- Carries the motor and gears of a robot vacuum cleaner's side brush. Datum: centre of the motor's front face; x runs towards the output, z along the shafts into the case.
- Motor: 32 mm can, centring boss 6.4 mm, two M3 threads at y = ±8.5.
- Middle gear: on a fixed 2 mm pin at x = 17.5; 30.7 mm across, from z = 3 to 7. Its hub, 6.6 mm across, reaches down to z = 2.2; gates at 2.4 mm radius may leave scars up to 0.5 mm high on it.
- Output gear: at x = 35.5; 30.8 mm across, from z = 9.8. Its PA6 shaft ends in a 3.2 mm journal between z = 0.4 and 2.2.
- A separate cover closes the train from z = 11 and holds the other ends of pin and shaft.
- Three chassis posts, tops at z = 13, take 2.9 mm screws at (18, ±21.1) and (−21.5, 0).
- Output 170 rpm, 0.12 N m when jammed.
- Fine dust outside, grease inside.
- 120,000 a year, two per robot.

Acetal suits this case because its floor is also a bearing: the PA6 journal turns in a plain 3.4 mm hole, with 0.2 mm of play. A jam puts 0.12 N m / 15 mm = 8 N on the middle gear's teeth, which the 2 mm floor and the cover share through the pin.

The outline is a slot 36.2 mm wide round the motor and output axes. With 1.6 mm walls it leaves about 1 mm round both gears. The motor's boss drops into a 6.5 mm hole, so the gear distance does not depend on its screws.

Against dust, the rim is stepped 1.2 mm deep for a tongue of the cover. A moulded cap 6 mm across and 1 mm thick closes the journal's hole on the outside, from z = 0 to −1. Were the hole open there, the 0.1 mm gap round the journal would let fine dust into the bearing; a blind hole within the 2 mm floor would leave a skin of less than 0.4 mm beyond the journal's end. Two bosses outside the gears take 2.2 mm thread-forming screws. Three ears, 1.6 mm thick, lie level with the rim and reach out over the chassis posts, with 2 mm left for the cover between them.

It is injection moulded, parted at the rim, with 1.2 degrees of draft. A groove 0.5 mm deep runs round the pin.

CAD program (OpenSCAD, mm):

```openscad
// Brush gear case.

$fn = 96;
eps = 0.01;

WALL = 2.0;
THIN = 1.6;
LEAN = tan(0.6);
THIN_R = THIN / 2;
CLEAR = 3.3;
SMALL_PILOT = 1.7;
SMALL_BOSS = 4.6;

// teeth, module
PINION = [10, 0.5];
BRUSH_WHEEL = [60, 0.5];
BRUSH_PINION = [10, 0.6];
BRUSH_OUTPUT = [50, 0.6];

// The distance between the shafts of two meshing gears.
function mesh(a, b) = (a[0] + b[0]) * a[1] / 2;

BRUSH_SHAFT = mesh(PINION, BRUSH_WHEEL);
BRUSH_SPAN = BRUSH_SHAFT + mesh(BRUSH_PINION, BRUSH_OUTPUT);  // 30 : 1
CASE_DRAFT = 1.2;
LAP = 1.05;
LAP_DEPTH = 1.2;
LAP_DRAFT = 3;
GEAR_GATE = 2.4;  // radius of the gates on the hubs
SCAR = 0.5;       // the room left for a gate's scar
CASE_SPLIT = 11;
GEAR_PIN = 2;
MOTOR_BOSS = 6.4;
MOTOR_SCREWS = [[0, 8.5], [0, -8.5]];
BRUSH_CASE_R = 18.1;
BRUSH_EARS = [[18, 21.1], [18, -21.1], [-21.5, 0]];
BRUSH_SCREWS = [[2, 19.6], [2, -19.6]];

module at(centres) {
    for (c = centres) translate(c) children();
}

// Stretches a round shape from the motor's shaft to the output's.
module stretched() {
    hull() at([[0, 0], [BRUSH_SPAN, 0]]) children();
}

// A drafted, round-ended block, of radius r at the split; its lower edge is rounded.
module tub(r, bottom, edge_r, over = 0) {
    lean = tan(CASE_DRAFT);
    low_r = r - (CASE_SPLIT - bottom) * lean;
    arc_x = low_r + edge_r * lean - edge_r / cos(CASE_DRAFT);
    steps = 16;
    stretched()
        rotate_extrude($fn = 192)
            polygon(concat(
                [[0, bottom]],
                [for (i = [0:steps])
                    let (a = -90 + (90 - CASE_DRAFT) * i / steps)
                    [arc_x + edge_r * cos(a), bottom + edge_r + edge_r * sin(a)]],
                [[r + over * lean, CASE_SPLIT + over], [0, CASE_SPLIT + over]]
            ));
}

// Lap against dust
module lap() {
    lean = tan(LAP_DRAFT);
    r = BRUSH_CASE_R - LAP;
    notch_r = (SMALL_BOSS + 1.2) / 2;
    difference() {
        translate([0, 0, CASE_SPLIT - LAP_DEPTH])
            stretched()
                cylinder(h = LAP_DEPTH + eps, r1 = r - LAP_DEPTH * lean, r2 = r + eps * lean, $fn = 192);
        translate([0, 0, CASE_SPLIT - LAP_DEPTH - eps])
            at(BRUSH_SCREWS)
                cylinder(h = LAP_DEPTH + 3 * eps,
                         r1 = notch_r + (LAP_DEPTH + eps) * lean,
                         r2 = notch_r - 2 * eps * lean);
    }
}

// Blind hole for a thread-forming screw, with a lead-in. The size holds 3 mm in.
module pilot(d, mouth, bottom) {
    top = d / 2 + 3 * LEAN;
    rotate_extrude()
        polygon([
            [0, mouth + eps],
            [top + 0.3 + eps, mouth + eps],
            [top, mouth - 0.3],
            [top - 1.1 * LEAN * (mouth - bottom), bottom],
            [0, bottom]
        ]);
}

// Leaves a small thrust face round the gear pin.
module scar_groove() {
    translate([0, 0, WALL - SCAR])
        linear_extrude(SCAR + eps)
            difference() {
                circle(d = 2 * GEAR_GATE + 2.2);
                circle(d = 2 * GEAR_GATE - 1.6);
            }
}

module through_floor(d) {
    translate([0, 0, -eps]) cylinder(h = WALL + 2 * eps, d = d);
}

module brush_ears() {
    difference() {
        for (ear = BRUSH_EARS) {
            translate(ear) circle(d = 7.4);
            hull() at([ear, ear * 0.8]) circle(d = 7);
        }
        stretched() circle(BRUSH_CASE_R - 0.6, $fn = 192);
        at(BRUSH_EARS) circle(d = CLEAR);
    }
}

difference() {
    union() {
        tub(BRUSH_CASE_R, 0, THIN);
        at(BRUSH_SCREWS)
            cylinder(h = CASE_SPLIT,
                     r1 = (SMALL_BOSS + 0.8) / 2 - CASE_SPLIT * tan(CASE_DRAFT),
                     r2 = (SMALL_BOSS + 0.8) / 2);

        // cap that keeps dust out of the journal's hole
        translate([BRUSH_SPAN, 0, -1]) {
            cylinder(h = 1, r1 = 3 - tan(CASE_DRAFT), r2 = 3);
            cylinder(h = 1 + 2 * eps, r = 2.5);
        }

        translate([0, 0, CASE_SPLIT - THIN])
            linear_extrude(THIN) brush_ears();
    }

    tub(BRUSH_CASE_R - THIN, WALL, THIN_R, eps);

    translate([BRUSH_SHAFT, 0, 0]) {
        through_floor(GEAR_PIN);
        scar_groove();
    }
    through_floor(MOTOR_BOSS + 0.1);
    at(MOTOR_SCREWS) through_floor(3.2);

    lap();
    at(BRUSH_SCREWS) pilot(SMALL_PILOT, CASE_SPLIT, 4);

    // the journal's hole
    translate([BRUSH_SPAN, 0, 0]) cylinder(h = WALL + eps, d = 3.4);
}
```
